- Top of a cart's control box, and the entry for six cables from above.
- The box's back and sides are one bent sheet, 642 mm wide outside and 230 deep, with 10 mm outer radii at the back corners. A front frame closes the depth. The top is joined to both.
- Datum: the back face and the middle of the width. Cable glands (depth, sideways):
  - M25 at (120, 130) and (120, -48), battery
  - M20 at (140, 215) and (108, 245), charging
  - M16 at (150, -110) and (150, 285), signals
- All glands have a 1.5 mm pitch and an 8 mm thread. Nuts inside would be hard to reach past the switchgear.
- The cart's deck is 133 mm above. Indoor dust; 60 a year.

The cables decide this plate. With no access for nuts, the glands must screw into the roof itself. At 5 mm thick, mild steel gives just over three turns at 1.5 mm pitch, enough for a gland that holds only a cable. Thinner sheet would need welded bosses.

The outline, 642 x 230, covers the edges of the back and sides, and its rear corners repeat their 10 mm radius. The seam therefore runs round the outside in one line, with no ledge to grind.

The two charging glands are staggered in depth. Their centres are 44 mm apart, which leaves room for a spanner between the hexagons.

S235 is laser cut to outline, and its six gland threads are made while it is flat, before welding closes the box. It needs no bends.

CAD program (FreeCAD, mm):

```python
"""Box roof."""

import FreeCAD as App
import Part
from FreeCAD import Vector

BOX_W = 632
BOX_DEPTH = 230
BOX_T = 5
BOX_BEND = 5
BATTERY_GLANDS = [(120, 130), (120, -48)]
CHARGE_GLANDS = [(140, 215), (108, 245)]
TOP_GLANDS = [(150, -110), (150, 285)]


def box_plate(*holes):
    width = BOX_W + 2 * BOX_T
    piece = Part.makeBox(BOX_DEPTH, width, BOX_T, Vector(0, -width / 2, 0))
    # upright edges at x = 0
    corners = [
        e for e in piece.Edges
        if abs(e.CenterOfMass.x) < 0.001 and abs(e.Length - BOX_T) < 0.001
    ]
    piece = piece.makeFillet(BOX_BEND + BOX_T, corners)
    for size, places in holes:
        for x, y in places:
            piece = piece.cut(Part.makeCylinder(size / 2, BOX_T + 2, Vector(x, y, -1)))
    return piece


result = box_plate((25, BATTERY_GLANDS), (20, CHARGE_GLANDS), (16, TOP_GLANDS))
Part.show(result)
```
